Background: a bellows runs along the back of a glove finger, and small holders keep it in line. Each holder stands in one of these seats, on a webbing strip. Datum: middle of the seat on the strip's face, z away from the strip, sizes in mm.

Requirements:
- Strip: 12 wide, cloth-like, can be sewn through.
- Holder's foot: PVC, 11.6 wide and 6 long, its sole at z = 1. It is fixed for good.
- The holder's round body comes down to z = 4.2.
- Folds on both sides: above z = 2.5, keep within 4.6 of the middle along the finger.
- Load: about 7 N away from the strip as the finger curls.
- The finger must still bend close to the seat.
- 450,000 a year.

At 450,000 a year the seat should drop from a plain open-and-shut mould, so everything is drafted one way and nothing is undercut. It is PVC, so the holder's PVC foot can be solvent-welded in.

The pocket is 11.7 × 6.1 mm, which leaves 0.05 mm round the foot for solvent. A 1 mm floor sets the sole's height. The walls rise to 3.4 mm: they grip 2.4 mm of the foot and stay 0.8 mm under the holder's body. The block is 8.4 mm long, so it keeps 0.4 mm from the folds on each side.

It is held by a flange at each end, 3 mm long, 12 mm wide like the strip, and 1 mm thick, well under the folds. Half of the 7 N on one flange, 1.5 mm from the wall, gives 3.5 × 1.5 / 2 = 2.6 MPa. The needle goes straight through it.

CAD program (build123d, mm):

```python
"""Seat."""

from build123d import *

CUT = Mode.SUBTRACT
WEBBING_W = 12
SEAT_W, SEAT_L, SEAT_H, SEAT_FLOOR = 16, 8.4, 3.4, 1
FLANGE_L = 3
FLANGE_T = 1
FOOT_W, FOOT_L, FOOT_PLAY = 11.6, 6, 0.05  # a foot is solvent-welded into its seat
foot = FOOT_L
behind = FLANGE_L
flange = FLANGE_T
raised = 0

half = (foot + SEAT_L - FOOT_L) / 2
with BuildPart() as seat:
    with BuildSketch():
        RectangleRounded(SEAT_W, 2 * half, 1)
    extrude(amount=SEAT_H + raised, taper=1)
    with BuildSketch():
        with Locations((0, (FLANGE_L - behind) / 2)):
            RectangleRounded(WEBBING_W, behind + 2 * half + FLANGE_L, 0.9)
    extrude(amount=flange, taper=1)
    with BuildSketch(Plane.XY.offset(SEAT_FLOOR + raised)):
        Rectangle(FOOT_W + 2 * FOOT_PLAY, foot + 2 * FOOT_PLAY)
    extrude(amount=SEAT_H, taper=-1, mode=CUT)

result = seat.part
```
